Along the top of a ball-catching net runs a visible edge band, to which the net and a loose damping curtain are sewn, 0.34 kg together. Its ends are sewn to two upright bands, 25 mm wide, whose centre lines are 1,372 mm apart, and flexible poles keep those corners apart. The band may hang at most 80 mm lower in the middle than at its ends, or it narrows the opening for the player's shots. It is folded up with the net after each session and gets wet; 5,000 are needed a year.

A loaded edge cannot hang straight: the flatter it is, the more pull it needs. I cut the band to the curve in which it will hang, with 58 mm of sag. The weight is 3.3 N over 1.4 m, or 2.4 N/m, and needs 2.4 × 1.4² / (8 × 0.058) = 10 N of tension from the poles; half the sag would need twice that.

The material is polyester cloth, doubled to 1 mm, which folds with the net. At 25 mm wide it sees 10 / 25 = 0.4 MPa, so the width serves the seams and the eye more than strength.

I cut it flat by laser, as the heat seals the edges and a curve costs no more than a straight line. The upper edge is an arc of about 4.2 m radius. The band is 1,397 mm long overall, so its ends finish flush with the outer edges of the upright bands.

The model, in build123d:

```python
"""Top tape."""

import math
from build123d import *

TAPE_T = 1  # doubled cloth
TAPE_W = 25
TAPE_X = 686
TAPE_L = 1447
TAPE_SAG = 58


def top_edge(x):
    """Height of the top tape's upper edge, x from its middle, above the outer foot of the upright bands, which are TAPE_L long."""
    half = TAPE_X + TAPE_W / 2
    radius = (half ** 2 + TAPE_SAG ** 2) / (2 * TAPE_SAG)
    return TAPE_L - TAPE_SAG + radius - math.sqrt(radius ** 2 - x ** 2)


half = TAPE_X + TAPE_W / 2
with BuildPart() as tape:
    with BuildSketch():
        with BuildLine():
            upper, lower = (ThreePointArc(*[(x, top_edge(x) - drop) for x in (-half, 0, half)]) for drop in (0, TAPE_W))
            for end in (0, 1):
                Line(upper @ end, lower @ end)
        make_face()
    extrude(amount=TAPE_T, dir=(0, 0, 1))

result = tape.part
```
